One of two equal fingers of a small gripper, used for utensils and cloths. Two parallel links carry it, so it moves without tilting. Datum: the inner link's pin; x points away from the gripper's centreline, y toward the fingertip.
- Two steel pins of 3 mm, at (0, 0) and (9, −2). They turn in the links.
- Each link is 6.6 mm wide and ends in a fork with a 14.2 mm gap, clear to 9 mm from its pin, with 1.6 mm radii in the corners of its throat. The links lean from 26° inward, when shut, to 29° outward, when open.
- A rubber pad, 16 × 14 × 2 mm, is fixed on the inner side. Its gripping face must lie at x = −11.5 and its middle at y = 17.
- Grip 20 N, at worst at the pad's outer end.
- Wet hands and food nearby; it must wipe clean.
- 2,000 a year.

The pins turn in the links, so they must be tight here: both holes are reamed to 2.98 mm for a press fit, straight through. That makes it a flat profile, milled from 6061 and 14 mm thick, which fills the forks with 0.2 mm of play and gives the pad its full width.

The pad's seat is at x = −9.5, and the blade behind it is 7.5 mm thick and ends at y = 26, 1 mm past the pad. With 20 N at the pad's outer end, where the blade begins at y = 9, the stress is 20 × 16 / (14 × 7.5² / 6) = 2.4 MPa. Stiffness and handling set the thickness, not strength.

Behind the blade the profile slopes out to the second pin. Its lower edge passes 3.4 and 3.1 mm below the pins and slopes by 11°. It reaches deepest into the inner link's fork when the gripper is shut and the link stands 26 + 11 = 37° off square to that edge: 3.4 / cos 37° + 3.3 × tan 37° = 6.7 mm from the pin. The fork keeps its full gap to 9 − 1.6 = 7.4 mm, so the finger clears the throat by 0.7 mm.

Most corners of the profile have 3 mm radii and wipe clean. Wet hands and cloths also meet the edges round both flat faces, which would be sharp if left as milled, so they have a 0.5 mm chamfer. It stops along the pad's seat: there it would leave only 13 of the pad's 14 mm supported, with a groove for dirt under each side.

The part in build123d (millimetres):

```python
"""Finger."""

from build123d import *

class Sizes:
    """The named sizes of a hole."""

    def __init__(self, at, along, d, depth, thread, pitch, sink, ream, flat, blind, drill):
        self.at, self.along, self.d, self.depth = at, along, d, depth
        self.thread, self.pitch, self.sink = thread, pitch, sink
        self.ream, self.flat, self.blind, self.drill = ream, flat, blind, drill


COARSE = {2: 0.4, 2.5: 0.45, 3: 0.5, 4: 0.7, 5: 0.8}  # ISO 261
INNER_PIVOT, OUTER_PIVOT = (28, 88), (37, 86)
PIN = 3
FINGER_T = 14
FINGER_BEVEL = 0.5  # round both flat faces
PAD_L = 16
FINGER_OUTLINE = [(-9.5, 26, 1), (-2, 26, 1), (-2, 9, 3.5), (12.3, 1, 3), (12.3, -5.8, 3), (-2.5, -3, 3), (-9.5, 5, 3)]


def half_section(points, plane=Plane.XY):
    """The face through points (r, z) that is revolved about the plane's normal."""
    return Face(Wire.make_polygon([plane.from_local_coords((r, 0, z)) for r, z in points]))


def rounded(corners):
    """A flat outline through corners (x, y, radius)."""
    with BuildSketch() as outline:
        turning = sum(a[0] * b[1] - a[1] * b[0] for a, b in zip(corners, corners[1:] + corners[:1]))
        Polygon(*[c[:2] for c in corners][::1 if turning > 0 else -1], align=None)
        for x, y, radius in corners:
            if radius:
                fillet(outline.vertices().sort_by_distance((x, y, 0))[0], radius)
    return outline.sketch


def hole(at, along, d, depth, thread=0, pitch=None, sink=0, ream=False, flat=False, blind=False):
    """A hole from "at". With "thread" it is tapped so deep, and d is the thread's size. A blind reamed hole is drilled 1 deeper."""
    pitch = pitch or COARSE.get(d)
    return Sizes(at=Vector(at), along=Vector(along), d=d, depth=depth, thread=thread, pitch=pitch, sink=sink, ream=ream, flat=flat, blind=blind,
                 drill=round(d - pitch, 2 if d < 3 else 1) if thread else round(d - 0.2, 1) if ream else d)


def drill(holes):
    """Cuts the holes from the piece that is being built."""
    cutters = []
    for h in holes:
        mouth = [(h.sink / 2, -0.1), (h.sink / 2, 0), (h.d / 2, (h.sink - h.d) / 2)] if h.sink else [(h.d / 2, -0.1)]
        wall = [(h.d / 2, h.thread), (h.drill / 2, h.thread), (h.drill / 2, h.depth)] if 0 < h.thread < h.depth else [(h.d / 2, h.depth)]
        wall += [(h.drill / 2, h.depth), (h.drill / 2, h.depth + 1)] * h.blind
        plane = Plane(h.at, z_dir=h.along)
        cutters.append(Solid.revolve(half_section([(0, -0.1), *mouth, *wall, (0, wall[-1][1])], plane), 360, Axis(h.at, h.along)))
    add(cutters, mode=Mode.SUBTRACT)


def pin_holes(places, top, depth, tight):
    return [hole((x, y, top), (0, 0, -1 if top > 0 else 1), PIN + (-0.02 if tight else 0.03), depth, ream=True) for x, y in places]


def finger_holes():
    return pin_holes([(0, 0), (OUTER_PIVOT[0] - INNER_PIVOT[0], OUTER_PIVOT[1] - INNER_PIVOT[1])], FINGER_T / 2, FINGER_T, True)


with BuildPart() as part:
    extrude(rounded(FINGER_OUTLINE), FINGER_T / 2, both=True)
    for end in (0, -1):
        chamfer(part.edges().group_by(Axis.Z)[end], FINGER_BEVEL)
    # The chamfer follows the rounded outline all the way round; this gives the pad's seat its full width again.
    with Locations((FINGER_OUTLINE[0][0], FINGER_OUTLINE[0][1] - 1 - PAD_L / 2, 0)):
        Box(2 * FINGER_BEVEL, PAD_L, FINGER_T, align=(Align.MIN, Align.CENTER, Align.CENTER))
    drill(finger_holes())

result = part.part
```
